A propeller motor needs the rotating cover that joins magnets, shaft and propeller hub. Heights are from the motor's mounting face.
- Magnet ring: 85 inside, 88 outside, top edge at 37. It must run true to the shaft.
- Shaft: 12 mm, with a head 16 across whose underside is at 41.
- Hub: sits at height 41 on a round face 30 across, with M3 screws at (±8.5, ±7.5) from the axis.
- Below: the upper bearing ends at 31, and a spring washer on it is 0.8 high when compressed. The bearing's standing ring begins at 20 across.
- The standing coils reach up to 33.5.
- Loads: 150 N of upward thrust from the hub, 5.7 N m from the magnets, up to 4,000 rpm.
- Works in rain and spray mist. Yearly need: 1,200.

Thrust and torque take different paths here. The hub pulls up on the central boss, which bears against the shaft's head, so the press fit (an 11.97 mm bore on a 12 mm shaft) needn't hold the 150 N. The outer disc carries only the magnets and their torque and can be thin.

I turn the part from 6061-T6, so that bore, hub face and magnet seat share one axis at 4,000 rpm. A spigot of 84.96 mm centres the magnet ring, and a shoulder at height 37 sets its place.

The underside lies at 35, which clears the coils by 1.5 mm. A recess 1.5 mm deep between radii 16 and 40 leaves less than 2 mm of disc there and saves rotating mass. The boss stays 6 mm thick, for full M3 threads. A nose 17 mm across reaches down to the spring washer without touching the bearing's standing ring.

The part in CadQuery (millimetres):

```python
"""Motor bell."""

import cadquery as cq

MOTOR_D = 88
STATOR_Z = 11
STATOR_L = 20
TOWER_TOP = STATOR_Z + STATOR_L
RING_TOP = 37
RING_BORE = 85
RING_SEAT = 35
BELL_RIM, BELL_CROWN, BELL_TOP, BELL_BOSS, BELL_NOSE, WAVE_H = 38, 38.4, 41, 30, 17, 0.8
BELL_RECESS, BELL_RECESS_H = (16, 40), 1.5
BELL_BORE = 11.97
HUB_SCREWS = [(x, y) for x in (-8.5, 8.5) for y in (-7.5, 7.5)]

hole, nose, spigot, under = BELL_BORE / 2, BELL_NOSE / 2, RING_BORE / 2 - 0.02, TOWER_TOP + WAVE_H

bell = (
    cq.Workplane("XZ")
    .polyline([
        (hole, under), (nose, under), (nose, RING_SEAT),
        (spigot - 0.4, RING_SEAT), (spigot, RING_SEAT + 0.4), (spigot, RING_TOP),
        (MOTOR_D / 2, RING_TOP), (MOTOR_D / 2, BELL_RIM - 0.4),
        (MOTOR_D / 2 - 1, BELL_RIM), (BELL_BOSS / 2, BELL_CROWN), (BELL_BOSS / 2, BELL_TOP),
        (hole + 0.3, BELL_TOP), (hole, BELL_TOP - 0.3),
    ])
    .close()
    .revolve(360, (0, 0, 0), (0, 1, 0))
)

recess = (
    cq.Workplane("XY")
    .workplane(offset=RING_SEAT)
    .circle(BELL_RECESS[1])
    .circle(BELL_RECESS[0])
    .extrude(BELL_RECESS_H)
)
screws = cq.Workplane("XY").pushPoints(HUB_SCREWS).circle(3 / 2).extrude(BELL_TOP)

result = bell.cut(recess).cut(screws)
```
